Needed: a closure for the gap round a laser scanner on a delivery robot. The scanner stands up through a notch in the top wall of a plastic panel, and rain that lands there must not run down inside. Datum: the scanner's upright axis; y forward, in mm.

- Scanner body: 50 x 50, corners rounded by 4, up to about the underside of the panel's top wall; a narrower round window stands on it. The body may carry the part.
- Notch: 56 wide, from the plate behind to y 28.
- Plate behind: flat, at y -33.
- The panel's front wall: its inside at y 39.
- The underside of the panel's top wall falls by 1.2 from back to front: from 1.1 above the top of the scanner's body to level with it.
- The panel comes off forwards for service while the scanner stays. Nothing may stand above the panel's top, where the scanner looks out.
- 60 a year.

The panel is formed, so the 3 mm gap round the scanner will vary, and the panel must come off without disturbing the scanner. A soft collar fixed to the scanner, pressing up against the panel's underside, copes with both and keeps out of the scanner's view.

I cut it from 6 mm closed-cell foam, thick enough to follow the 1.2 mm slope. The window is 49 mm square for a 50 mm body, so it grips by 0.5 mm on each side. That only centres it; glue on the body's sides holds it against the panel's push. Its top stands 2.3 mm above the body's, so the panel squeezes it by 1.2 mm at the back and 2.3 mm in front.

Outside it is 76 mm wide and reaches y 35. That laps the notch by 10 mm at the sides and 7 mm in front, and leaves 4 mm to the panel's front wall. A back edge that ended at the plate, at y -33, would only touch it, with no squeeze to take up errors in the cut or in the scanner's place, and the fourth side could leak. So the back edge is cut 1.5 mm further out, at y -34.5, and presses on the plate. The front corners are rounded by 3 mm.

The model, in build123d:

```python
"""Scanner collar. Closes the lower panel's notch round the scanner.
The origin lies on the scanner's axis, at the collar's underside; y points backward here, so the front edge is at y -35."""

from build123d import *

FASCIA_Y = -455  # the front face of the plate behind, on the robot's own y, as is the scanner's axis below
SCANNER_Y = -488
SCANNER_SIZE = (50, 50, 70)


def both_sides(right):
    """The right half of an outline, followed by its mirror image."""
    return [*right, *[(-p[0], *p[1:]) for p in reversed(right) if p[0]]]


def outline(points, mode=Mode.ADD):
    """In the open BuildSketch: a polygon through (x, y) or (x, y, corner radius)."""
    if sum(a[0] * b[1] - b[0] * a[1] for a, b in zip(points, points[1:] + points[:1])) < 0:
        points = points[::-1]
    face = Face(Wire.make_polygon([p[:2] for p in points]))
    for x, y, radius in (p for p in points if len(p) > 2 and p[2]):
        face = face.fillet_2d(radius, [face.vertices().sort_by_distance((x, y, 0))[0]])
    add(face, mode=mode)


def windows(spots, wide, high, radius=3):
    """In the open BuildSketch: windows with round corners."""
    with Locations(*spots):
        RectangleRounded(wide, high, radius, mode=Mode.SUBTRACT)


COLLAR_T, BACK_SQUEEZE = 6, 1.5  # the plate behind squeezes the back edge by so much

back = FASCIA_Y - SCANNER_Y + BACK_SQUEEZE
with BuildPart() as collar:
    with BuildSketch():
        outline(both_sides([(38, -35, 3), (38, back)]))
        windows([(0, 0)], SCANNER_SIZE[0] - 1, SCANNER_SIZE[1] - 1, 3.5)
    extrude(amount=COLLAR_T)

result = collar.part
```
